Screwed onto the M5 tail of a cylinder rod, this part sets the stroke by where it stands and stops the rod with blows of up to 500 N. From its front end as datum, it holds a plastic pad with an 11.6 mm flange, a 9.1 mm spigot 3 mm long and a 9.9 mm bead between 1.3 and 1.8 mm that then tapers to 8.8 mm at the spigot's end; the pad is struck on a ring of 6.3 to 7.8 mm; at the shortest setting the rod's unthreaded part, up to 5.98 mm thick, reaches 10 mm inside, and at the longest the rod ends at 27.1 mm, with a 4 mm lock nut still to fit on it. It is turned and held with a common spanner while the nut is jammed at 2.5 N·m, must stay within 17 mm diameter to clear screw heads, and 4,000 are needed a year.

It is a round part with a thread that gets reset often, so I turn it from free-cutting steel and nickel plate it.

The length is 22.5 mm; with the nut that makes 26.5, inside the rod's 27.1 at the longest setting. The front is bored 6.4 mm to a depth of 10.5, which swallows the unthreaded rod at the shortest setting. Behind it remain 11.5 mm of M5 thread, more than twice the diameter.

The pad's spigot stands on the floor of a 9.2 mm recess, 3 mm deep. That floor begins at 6.4 mm, so there is steel behind the ring that takes the blow. A 10.1 mm groove holds the bead and leaves a 0.85 mm wall under the 11.8 mm outside. At the rear, a hexagon 10.8 across flats and 7.5 long takes an 11 mm spanner.

CAD program (CadQuery, mm):

```python
"""Stop sleeve. z = 0 takes the pad; the hexagon and the M5 thread are at the far end."""

from math import cos, radians, sin, tan
import cadquery as cq

M5 = 5
LEAD_IN = 0.3
EDGE = 0.15
SLEEVE_D = 11.8
SLEEVE_L = 22.5
SLEEVE_FLATS = 10.8  # for an 11 spanner
SLEEVE_FLATS_L = 7.5
SLEEVE_CHAMFER = 0.6
SLEEVE_BORE = 6.4  # passes over the smooth length of the rod
SLEEVE_BORE_L = 10.5
SLEEVE_RECESS_D = 9.2
SLEEVE_RECESS_L = 3  # the pad stands on its floor, right behind the ring that takes the blow
SLEEVE_GROOVE_D = 10.1  # takes the pad's bead
SLEEVE_GROOVE_W = 1.6
SLEEVE_GROOVE_AT = 1.3


def point_length(d):
    """Length of the 118 degree point of a drill."""
    return d / 2 / tan(radians(59))


def hexagon(flats):
    """The corners of a hexagon with two of its flats square to x."""
    r = flats / 2 / cos(radians(30))
    return [(r * cos(radians(a)), r * sin(radians(a))) for a in range(30, 390, 60)]


clearance = (
    cq.Workplane("XZ")
    .polyline([(0, 0), (SLEEVE_BORE / 2, 0), (SLEEVE_BORE / 2, SLEEVE_BORE_L), (0, SLEEVE_BORE_L + point_length(SLEEVE_BORE))])
    .close()
    .revolve(360, (0, 0, 0), (0, 1, 0))
)
groove = cq.Workplane("XY", origin=(0, 0, SLEEVE_GROOVE_AT)).circle(SLEEVE_GROOVE_D / 2).extrude(SLEEVE_GROOVE_W)
flats = (
    cq.Workplane("XY", origin=(0, 0, SLEEVE_L))
    .circle(SLEEVE_D)
    .polyline(hexagon(SLEEVE_FLATS))
    .close()
    .extrude(-SLEEVE_FLATS_L)
)

sleeve = (
    cq.Workplane("XY")
    .circle(SLEEVE_D / 2)
    .extrude(SLEEVE_L)
    .faces("<Z")
    .workplane()
    .cboreHole(M5, SLEEVE_RECESS_D, SLEEVE_RECESS_L)
    .cut(clearance)
    .cut(groove)
)
sleeve = sleeve.faces(">Z").edges(cq.selectors.RadiusNthSelector(-1)).chamfer(SLEEVE_CHAMFER)
sleeve = sleeve.faces("<Z").edges(cq.selectors.RadiusNthSelector(0)).chamfer(LEAD_IN)
sleeve = sleeve.faces("<Z").edges(cq.selectors.RadiusNthSelector(-1)).chamfer(EDGE)
sleeve = sleeve.faces(">Z").edges(cq.selectors.RadiusNthSelector(0)).chamfer(EDGE)

result = sleeve.cut(flats)
```
